A drone's rear lift motor is fixed to its carrier from below, and must come off as a unit for repair. This piece joins the two. Datum: the motor's axis, y forward.

- Carrier: a hollow foot, 28 × 84 with 6 mm corners, centred on the axis. Its four M3 threads are on 15 (x) × 72 (y).
- Motor: base 36 in diameter, with four M3 threads on a 25 mm circle at 45° to the axes. Its screws go in from the carrier's side.
- Three leads, 3 mm thick, leave the base at the rear and must rise into the carrier between y = −19 and −31.
- Peak thrust 22 N toward the carrier; peak torque 0.45 N·m.
- Open to the air and to dust. 120 a year.

Everything meets in one plane, so a flat plate will do. I laser-cut it from 2 mm 6061-T6, then tumble it. Metal keeps the motor's screws tight where a plastic plate would creep under them.

The outline copies the carrier's foot, 28 × 84 mm with 6 mm corners, so no edge stands out. If only the end screws held it, 22 N would bend it with 22 × 72 / 4 = 396 N·mm. The most stressed section is at the 9 mm centre hole, where 19 × 2² / 6 = 12.7 mm³ is left. That makes 31 MPa, far below the alloy's yield.

All eight screw holes are 3.4 mm: four on the motor's circle and four at the ends. The ends stay clear of the motor's base, so a key reaches those screws with the motor in place. Behind the base a slot 13 mm wide and 12 mm long lets the three leads up side by side.

CAD program (FreeCAD, mm):

```python
"""Motor plate."""

import math
import FreeCAD as App
import Part
from FreeCAD import Vector

CLEAR = {2: 2.2, 2.5: 2.9, 3: 3.4, 4: 4.5}  # clearance holes by thread
PLATE = 2
REAR_MOTOR_HOLES = 25
PYLON = (28, 84)
PYLON_CORNER = 6
PYLON_SCREWS = (15, 72)
REAR_LEAD_SLOT = (13, 19, 31)


def polar(radius, angle):
    return radius * math.cos(math.radians(angle)), radius * math.sin(math.radians(angle))


def grid(width, length):
    return [(x * width / 2, y * length / 2) for y in (1, -1) for x in (1, -1)]


def patch(x0, x1, y0, y1, corner):
    """A rounded rectangle between limits, as thick as the plate."""
    box = Part.makeBox(x1 - x0, y1 - y0, PLATE, Vector(x0, y0, 0))
    upright = [e for e in box.Edges if abs(e.Vertexes[0].Z - e.Vertexes[-1].Z) > PLATE / 2]
    return box.makeFillet(corner, upright)


REAR_MOTOR_SCREWS = [polar(REAR_MOTOR_HOLES / 2, 45 + 90 * k) for k in range(4)]

width, near, far = REAR_LEAD_SLOT
plate = patch(-PYLON[0] / 2, PYLON[0] / 2, -PYLON[1] / 2, PYLON[1] / 2, PYLON_CORNER)
cuts = [
    Part.makeCylinder(CLEAR[3] / 2, PLATE, Vector(x, y, 0))
    for x, y in REAR_MOTOR_SCREWS + grid(*PYLON_SCREWS)
]
cuts.append(Part.makeCylinder(4.5, PLATE))
cuts.append(patch(-width / 2, width / 2, -far, -near, 2))

result = plate.cut(cuts)
Part.show(result)
```
